On top of a robot's elbow a cable conduit ends, and the gripper's connections begin. Design the stand that holds them.

Datum: the front pair of four M6 threads in two level rails. The pairs are 40 mm apart front to back, and the threads in each are 56 mm apart.

A cover plate lies 106 mm above the rails. Its four M5 screws are 2.5 and 111.5 mm behind the datum, also 56 mm apart, and must be driven from above only.

The conduit comes in from the side, 17 mm behind the datum and 53 mm up. Its clamp has a base 86 mm high and 30 mm wide, 34 mm in front of the conduit's axis, with two M6 screws 70 mm apart. Beside it goes a socket with two M4 screws 22 mm apart.

The conduit can pull with 250 N. Coolant splash, constant motion, 400 a year.

The stand must join two levels 106 mm apart and offer an upright face for the clamp. A U of 3 mm S235 does that in one strip, 80 mm wide. Its floor is screwed to the rails, and its front wall carries the clamp and, beside it, the socket.

Between the bends the wall has 92 mm of flat height, enough for the clamp's 86. A pull of 250 N at 53 mm gives 13.3 N m at its foot, or 110 MPa in a section of 80 × 3 mm, even without the plate's support.

Two 30 mm lips carry the cover plate. Both point to the rear, the front one into the U and the other out of it, which puts their holes 109 mm apart as the plate needs. The holes are 6.4 mm, for press-in M5 nuts, so nobody has to hold a nut from below.

The blank is laser-cut. The lips are bent first, then the U, and it is powder-coated.

CAD program (OpenSCAD, mm):

```openscad
// Service bracket, drawn upside down: the cover plate lies against z = 0, the rails against z = 106, and +x is the front. The brief's datum is at x = 11.5.

$fn = 96;
eps = 0.01;

CLEAR_4 = 4.5;
CLEAR_6 = 6.6;
SHEET = 3;

CLAMP_SCREWS = [-35, 35];
RAILS = [-140, -100];
RAIL_HOLES = [for (x = RAILS, y = [14, 70]) [x, y]];

// this bracket on its rails
FRAME_FRONT = -158.5;
FRAME_Y = 42;
FRAME_LIP = 30;
FRAME_HEIGHT = 103;
FRAME_LENGTH = 109;

// inside the front wall, down and across it: the conduit's last clamp, and the tool's socket
FRAME_CLAMP = [FRAME_HEIGHT / 2, -25];
TOOL_SOCKET_AT = [75, 32];
TOOL_SOCKET_SCREWS = [-11, 11];
CLINCH_HOLE = 6.4;  // for a self-clinching nut M5

// A bent strip along x. legs: lengths of its middle line from corner to corner; a positive bend folds up.
legs = [FRAME_LIP, FRAME_HEIGHT, FRAME_LENGTH, FRAME_HEIGHT, FRAME_LIP];
bends = [90, 90, 90, -90];
width = 80;
radius = SHEET + 1;  // inside the bends

// leg, along it, across it, diameter
holes = [
    for (end = [[0, 9], [4, FRAME_LIP - 9]], w = [-28, 28]) [end[0], end[1], w, CLINCH_HOLE],
    for (s = CLAMP_SCREWS) [1, FRAME_CLAMP[0] + s, FRAME_CLAMP[1], CLEAR_6],
    for (s = TOOL_SOCKET_SCREWS) [1, TOOL_SOCKET_AT[0] + s, TOOL_SOCKET_AT[1], CLEAR_4],
    for (p = RAIL_HOLES) [2, p[0] - FRAME_FRONT, p[1] - FRAME_Y, CLEAR_6]
];

function direction(angle) = [cos(angle), sin(angle)];
function normal(angle) = [-sin(angle), cos(angle)];

// Heading and start of each leg, on the strip's middle line, in x and z.
function heading(leg) = leg == 0 ? 0 : heading(leg - 1) + bends[leg - 1];
function start(leg) = leg == 0 ? [0, SHEET / 2]
    : start(leg - 1) + legs[leg - 1] * direction(heading(leg - 1));

function bend_centre(k) =
    let (middle = radius + SHEET / 2, after = heading(k + 1))
    start(k + 1) + middle * tan(abs(bends[k]) / 2) * direction(after)
        + sign(bends[k]) * middle * normal(after);

// The strip's upper (1) or lower (-1) face, from its first end to its last.
function face_points(side) =
    let (steps = $fn / 4, last = len(legs) - 1)
    [
        start(0) + side * SHEET / 2 * normal(0),
        for (k = [0 : len(bends) - 1], i = [0 : steps])
            bend_centre(k)
                + (side * SHEET / 2 - sign(bends[k]) * (radius + SHEET / 2))
                * normal(heading(k) + bends[k] * i / steps),
        start(last) + legs[last] * direction(heading(last))
            + side * SHEET / 2 * normal(heading(last))
    ];

module strip() {
    upper = face_points(1);
    lower = face_points(-1);
    rotate([90, 0, 0])
        linear_extrude(width, center = true)
            polygon(concat(lower, [for (i = [len(upper) - 1 : -1 : 0]) upper[i]]));
}

// A place on the strip's middle line, with z across the sheet.
module on_strap(leg, along, aside = 0) {
    p = start(leg) + along * direction(heading(leg));
    translate([p[0], aside, p[1]])
        rotate([0, -heading(leg), 0])
            children();
}

difference() {
    strip();
    for (hole = holes)
        on_strap(hole[0], hole[1], hole[2])
            cylinder(d = hole[3], h = SHEET + 2 * eps, center = true);
}
```
